Owners take this frame off by hand to clean the robot's roller. It holds the roller in and keeps rug fringes out. Datum: the robot's centre on the floor, y rearward.

- Belly recess: x -91.8 to 103.3, y 14.7 to 72.6, roof z 11.2.
- Roller: axis y 43.5, z 21.3, radius 21.7, x -85 to 91. Its blades are slit at x -29 and 35: 2.6 wide from radius 12.4, 5.6 wide beyond 17.
- Loose bearing carrier: underside z 14.8, x 94 to 101. Drive end: 7.6 mm round at x -90.
- Latch ledges: x -46.5 and 54.5, edge y 4, top z 17. Openings behind are 18 wide to y 17.9, with free height above and finger room ahead to y -4.
- Rear wall slots: x -65 and 70, 12.8 wide, z 12.9 to 15.7.
- Rubber scraper: foot 2.0 wide, y 64.2 to 66.2, top z 10.2, 181.8 long.

A jammed roller pushes down with 8 N. 60,000 a year.

One ABS moulding replaces a frame with separate springs and screws. A 2 mm plate, 194.5 × 57.3, fills the recess. Its 182 × 39 mouth has a rim reaching down to z 6.8, nearer the dirt.

Two bars cross the mouth in the blades' slits and divide it into three, so fringes cannot be drawn in over the full width. They are 1.8 wide, with 0.4 mm clearance each side, and hollowed to radius 12.8 above.

Two tongues hook into the rear wall, and two latches hold the front. Each latch is a U, about 6.4 wide and 1.3 to 1.8 thick. Folding puts about 40 mm of spring length into 15 mm of height, so it bends gently. Its barb overlaps the ledge by 0.75, and a 15.5 mm pad takes the finger.

One post touches the bearing carrier and holds it up. Another stands just under the drive end. The scraper's groove is 1.94 wide, a light squeeze on the foot. Extruded rubber varies by more than these 0.06 mm, so the foot is glued in as well.

CAD program (build123d, mm):

```python
"""Roller guard."""

import math
from build123d import *

LEFT, RIGHT = SIDES = (1, -1)
WALL = 2.5  # large mouldings
DRAFT = 1
TALL_DRAFT = 0.55  # upright walls lean for the mould
Z_BELLY = 10
Z_FLOOR = Z_BELLY + WALL
ROLLER_X = 3
ROLLER_Y = 43.5
ROLLER_Z = 21.3
BITE = 0.4  # by which blades and tufts are bent on the floor
ROLLER_R = ROLLER_Z + BITE
TUNNEL_X = (-88.8, 94.5)
GUARD, OPENING, Z_GUARD = (-91.5, 103, 15, 72.3), (-88, 94, 24, 63), (9.2, 11.2)
Z_MOUTH, MOUTH_JOG, LAND_Y = 6.8, 1.7, (67, 70.3)
LIP_FOOT = (64.2, 66.2)
Z_LIP_FOOT = 10.2
BAR_X, LATCH_X = [ROLLER_X + s * 32 for s in SIDES], [4 + s * 50.5 for s in SIDES]
LATCH_W = 7
LATCH_PAD = (15.5, 7)
CATCH_Y = 4
Z_CATCH = 17
TONGUE_X = (-65, 70)
CAP_X = (94, 101.2)
CAP_W = 13


def tan(degrees):
    return math.tan(math.radians(degrees))


def flat(points, radius=0):
    """An outline through corners (x, y) or (x, y, radius)."""
    if sum(a[0] * b[1] - a[1] * b[0] for a, b in zip(points, [*points[1:], points[0]])) < 0:
        points = points[::-1]
    with BuildSketch() as sketch:
        Polygon(*[p[:2] for p in points], align=None)
        for x, y, *own in points:
            if corner := (own or [radius])[0]:
                fillet(sketch.vertices().sort_by_distance((x, y, 0))[0], corner)
    return sketch.face()


def oblong(x0, x1, y0, y1, radius=0):
    return flat([(x0, y0), (x1, y0), (x1, y1), (x0, y1)], radius)


def patch(at, wide, long, radius=0):
    return oblong(at[0] - wide / 2, at[0] + wide / 2, at[1] - long / 2, at[1] + long / 2, radius)


def disc(radius, at=(0, 0)):
    return Face(Wire.make_circle(radius, Plane((*at, 0), x_dir=(0, 1, 0), z_dir=(0, 0, 1))))


def grown(section, by):
    with BuildSketch() as sketch:
        add(section)
        offset(amount=by, kind=Kind.INTERSECTION)
    return sketch.face()


def prism(section, z0, z1, draft=DRAFT):
    """The section at z0, narrowing by the draft toward z1."""
    face = section if section.normal_at().Z > 0 else -section
    way = Vector(0, 0, abs(z1 - z0))
    solid = (Solid.extrude_taper(face, way, draft) if draft else Solid.extrude(face, way)).solid()
    return Pos(0, 0, z0) * (solid if z1 > z0 else solid.mirror(Plane.XY))


def flare(section, z0, z1, draft=DRAFT):
    """The section at z0, widening by the draft toward z1."""
    return prism(grown(section, abs(z1 - z0) * tan(draft)), z1, z0, draft)


def slab(x0, x1, y0, y1, z0, z1):
    return Solid.make_box(x1 - x0, y1 - y0, z1 - z0, Plane((x0, y0, z0)))


def along(section, x0, x1, draft=0):
    """An outline in y and z, drawn from x0 to x1."""
    return Plane.YZ * prism(section, x0, x1, draft)


def cut(*shapes):
    add(list(shapes), mode=Mode.SUBTRACT)


def guard_outline(by=0):
    return oblong(GUARD[0] - by, GUARD[1] + by, GUARD[2] - by, GUARD[3] + by, 3 + by)


low, top = Z_GUARD
x0, x1, y0, y1 = OPENING
jogs = [(x0 + 3, 1), (x0 + 5, 0), *[(x + dx, back) for x in sorted(BAR_X) for dx, back in ((-11, 0), (-9, 1), (9, 1), (11, 0))], (x1 - 5, 0), (x1 - 3, 1)]
mouth = flat([(x0, y1), *[(x, y0 + back * MOUTH_JOG) for x, back in ((x0, 1), *jogs, (x1, 1))], (x1, y1)])
with BuildPart() as guard:
    add(prism(guard_outline(), top, low))
    # the raised lip round the opening, set back at its ends and at the bars, and the broad land behind it
    add([prism(grown(mouth, 2.2), low + 0.5, Z_MOUTH, 10) & slab(-120, 120, 0, y1, 0, 20),
         prism(flat([(x0 - 2.2, y1 - 1), (x1 + 2.2, y1 - 1), (x1 + 2.2, LAND_Y[0] + 1), (x1 - 26, LAND_Y[1] + 0.5), (x0 + 26, LAND_Y[1] + 0.5), (x0 - 2.2, LAND_Y[0] + 1)]), low + 0.5, Z_MOUTH, 10)])
    cut(prism(mouth, top + 1, 5), along(disc(ROLLER_R + 0.5, (ROLLER_Y, ROLLER_Z)), x0 + 0.4, x1 - 0.4), prism(disc(16, (GUARD[1] + 12.6, ROLLER_Y)), 8, low + 0.8))
    for x in BAR_X:
        add(prism(oblong(x - 0.9, x + 0.9, y0 + 0.1, y1 + 1), Z_MOUTH, low, 3) - along(disc(12.8, (ROLLER_Y, ROLLER_Z)), x - 2, x + 2))
        add([prism(flat([(x - 2.4, root), (x + 2.4, root), (x + 1.9, tip, 0.6), (x - 1.9, tip, 0.6)]), Z_MOUTH, Z_MOUTH + 1.3, 3) for root, tip in ((y0 + 0.6, y0 + 6.7), (y1 + 0.6, y1 - 8.5))])
    cut(prism(oblong(x0, x1, LIP_FOOT[0] + 0.03, LIP_FOOT[1] - 0.03), Z_MOUTH, Z_LIP_FOOT, TALL_DRAFT), prism(oblong(x0 + 32, x1 - 32, LAND_Y[0] + 0.4, LAND_Y[1] - 1.2), top, low - 0.6))
    # two U-shaped spring latches, each with a barb over the chassis's ledge and a finger pad
    y, z = GUARD[2], Z_CATCH
    latch = flat([(y + 1.5, top - 0.5), (y + 1, z + 9.4, 2), (CATCH_Y + 1.2, z + 9.4, 2), (CATCH_Y + 0.5, z + 3), (CATCH_Y - 0.75, z + 0.6), (CATCH_Y - 0.75, z + 0.1), (CATCH_Y + 0.35, z + 0.1),
                  (CATCH_Y + 0.5, low + 1), (CATCH_Y + 1.8, low + 1), (CATCH_Y + 2.5, z + 8.1, 0.8), (y - 0.3, z + 8.1, 0.8), (y, top), (y + 0.2, top - 0.5)])
    add([along(latch, x, x + s * LATCH_W / 2) & flare(patch((x, 10), LATCH_W - 0.8, 30), z + 10, low, TALL_DRAFT) for x in LATCH_X for s in SIDES])
    y = CATCH_Y + 0.5
    add([prism(oblong(x + s * (LATCH_W / 2 - 0.6), x + s * LATCH_PAD[0] / 2, y, y + 1.2), low + 1, top + 0.6) for x in LATCH_X for s in SIDES])
    add([prism(patch((x + s * (LATCH_PAD[0] + LATCH_W) / 4, y + LATCH_PAD[1] / 2), (LATCH_PAD[0] - LATCH_W) / 2, LATCH_PAD[1], 1), low + 1, top + 0.6) for x in LATCH_X for s in SIDES])
    # tongues at the rear, and props under the bearing cap and the drive end
    y = GUARD[3]
    tongue = flat([(y - 2.2, top - 0.5), (y - 1, top - 0.5), (y, top), (y + 0.05, Z_FLOOR + 0.5), (y + 2, Z_FLOOR + 0.6), (y + 1.9, Z_FLOOR + 2.2), (y - 2.1, Z_FLOOR + 2.2)])
    add([along(tongue, x - 6, x + 6) for x in TONGUE_X])
    add([prism(patch((x, ROLLER_Y), 1.8, 10), top - 0.5, z) for x, z in ((CAP_X[0] + 3.6, ROLLER_Z - CAP_W / 2), (TUNNEL_X[0] - 1.1, ROLLER_Z - 5))])

result = guard.part
```
